A spring must press a flat pin onto a contact in a miniature socket, with 4 to 6 N.

Coordinates: x from the socket's mouth, z from the pin's middle plane. The pin is 0.8 mm thick and enters to x = 10, with a tip 0.3 thick. The contact's upper face is at z = -0.4; behind x = 12.95 it widens to a 5 mm tab on which your part is fixed. A terminal washer, 5 across, lies on the tab at x = 16.5. The channel over the pin is 2.2 wide at the mouth and at least 1.9 at the rear, and reaches z = 2.2, as far as x = 12.8. Above the tab the room is clear to z = 0.5 up to x = 15.3.

Rocking the socket may lift the spring 0.7 mm in all. Half of them live in vacuum at up to 400 °C. The same part should serve both pins of a socket. We use 9,600 a year.

Heat rules out copper alloys and ordinary spring steel. Alloy 625 strip, cold rolled to a yield of 1100 MPa, is stamped and bent in a progressive die.

The leaf is 1.6 wide and 0.6 thick. With the pin in, it rises from the tab at 30°, then falls at 4° to a crown that bears on the pin at x = 3.1. A lip turned up at 30° guides the tip in. Inside bend radii are 2.4, four thicknesses.

The pin lifts the crown by 0.45. With a rigid tail that gives 3 × 205,000 × 0.0288 × 0.45/9.85³ = 8.3 N. The tail twists, so I expect about 5 N, to be tested.

The tail is 5 wide and forked, with a 5.4 cut-out round the washer. Laser welds go on the ears' outer edges, so the root stays hard. Bending there is 5 × 9.4/0.096 = 490 MPa nominal. The 0.5 corner raises it, and rocking brings it near yield.

The model, in build123d:

```python
"""Leaf spring, drawn with the pin in: it is formed with the crown 0.45 lower. The leaf ends in a fork round the terminal's washer. Its ears take the welds, so that the root stays hard."""

from math import cos, radians, sin, tan
from build123d import *

BLADE_T = 0.8
SOCKET_T = 8
SEAM_X = 12.8
TERMINAL_X = 16.5
TAB_W = 5
TAB_R = 0.5
TAB_PLAY = 0.3
TAB_X = SEAM_X + TAB_PLAY / 2
SPRING_W = 1.6
SPRING_T = 0.6
SPRING_R = 2.4
SPRING_END, FORK_D, ROOT_X, RISE_L, LIP_L = 14.5, 5.4, 11.8, 2.5, 1.7
RISE, FALL, LIP = 30, 4, 30  # degrees


def spring_line():
    """The middle of the spring's strip as (x, z): tail, root, knee, the crown that bears on the blade, lip."""
    rise, fall, lip, tail = radians(RISE), radians(FALL), radians(LIP), (SPRING_T - BLADE_T) / 2
    knee = (ROOT_X - RISE_L * cos(rise), tail + RISE_L * sin(rise))
    low = BLADE_T / 2 + SPRING_R + SPRING_T - (SPRING_R + SPRING_T / 2) * cos((lip - fall) / 2) / cos((lip + fall) / 2)
    crown = (knee[0] - (knee[1] - low) / tan(fall), low)
    end = (crown[0] - LIP_L * cos(lip), low + LIP_L * sin(lip))
    return [(SPRING_END, tail), (ROOT_X, tail), knee, crown, end]


with BuildPart() as spring:
    with BuildSketch(Plane.XZ):
        with BuildLine():
            FilletPolyline(*spring_line(), radius=SPRING_R + SPRING_T / 2)
        trace(line_width=SPRING_T)
    extrude(amount=TAB_W, both=True)
    with BuildSketch() as plan:
        with Locations((SPRING_END, 0)):
            Rectangle(SPRING_END, SPRING_W, align=(Align.MAX, Align.CENTER))
            Rectangle(SPRING_END - TAB_X, TAB_W, align=(Align.MAX, Align.CENTER))
        fillet(plan.vertices().group_by(Axis.X)[1], TAB_R)
        with Locations((TERMINAL_X, 0)):
            Circle(FORK_D / 2, mode=Mode.SUBTRACT)
    extrude(amount=SOCKET_T, both=True, mode=Mode.INTERSECT)

result = spring.part
```
